The drone's radars sit on aluminium brackets, and each bracket is clamped to a level brace tube, 18 mm across. We need the clamp pieces between tube and bracket. They set the radar's angle and must hold it without marking the thin tube.

Measured from the tube's axis: M4 threads in the bracket at 13 mm to either side, in two rows 40 mm apart along the tube. The bracket's face should lie 10 to 12 mm from the axis. Screws are M4 × 25 and come from the far side. Along the tube each clamp may take up to 25 mm.

The heaviest bracket weighs 0.35 kg with its radars, centred within 20 mm of the tube's axis. Allow 4 g. Mud and spray reach it. Eight pieces per drone, so 16,000 a year.

0.35 kg at 4 g and 20 mm gives 0.3 N m that tries to turn the bracket. Friction has to hold it, and the angle should stay adjustable, so I clamp the tube between pairs of equal saddles, one pair in each row. One mould then makes all eight.

The saddle is an oblong, 35.6 × 9.6 mm, with an 18 mm half-round channel across it. Its flat back lies 10.5 mm from the tube's axis. The open face stops 0.3 mm short of the axis, so two saddles leave a 0.6 mm gap and bite on the tube before they meet.

With 500 N in each of four screws and a friction of 0.2, the two pairs hold about 7 N m.

Glass-filled nylon is softer than the tube and doesn't corrode against it. The 4.4 mm screw holes run along the mould's draw, so nothing is drilled afterwards.

The model, in FreeCAD:

```python
"""Radar saddle."""

import math

import FreeCAD as App
import Part
from FreeCAD import Vector

DRAFT = 0.6
CLEAR_4 = 4.5
LEG_D = 18
TEE_GAP = 0.3
SADDLE_T = 10.5
SADDLE_SCREW = 13
Y = Vector(0, 1, 0)
Z = Vector(0, 0, 1)
SIDES = (1, -1)


def tan(degrees):
    return math.tan(math.radians(degrees))


def rod(start, way, length, d, draft=0.0):
    """A round from start along way, narrowing by the draft."""
    if draft:
        return Part.makeCone(d / 2, d / 2 - length * tan(draft), length, start, way)
    return Part.makeCylinder(d / 2, length, start, way)


def obround(length, width, z):
    """A closed slot-shaped wire at height z."""
    r = width / 2
    x = length / 2 - r
    return Part.Wire([
        Part.LineSegment(Vector(-x, -r, z), Vector(x, -r, z)).toShape(),
        Part.Arc(Vector(x, -r, z), Vector(x + r, 0, z), Vector(x, r, z)).toShape(),
        Part.LineSegment(Vector(x, r, z), Vector(-x, r, z)).toShape(),
        Part.Arc(Vector(-x, r, z), Vector(-x - r, 0, z), Vector(-x, -r, z)).toShape(),
    ])


width = 9.6
top_width = width - 2 * (SADDLE_T - TEE_GAP) * tan(DRAFT)
saddle = Part.makeLoft([
    obround(2 * SADDLE_SCREW + width, width, TEE_GAP),
    obround(2 * SADDLE_SCREW + top_width, top_width, SADDLE_T),
], True, True)
saddle = saddle.cut(rod(Vector(0, -9, 0), Y, 18, LEG_D))
for side in SIDES:
    saddle = saddle.cut(rod(Vector(side * SADDLE_SCREW, 0, 0), Z, 12, CLEAR_4 - 0.1, -DRAFT))

result = saddle
Part.show(result)
```
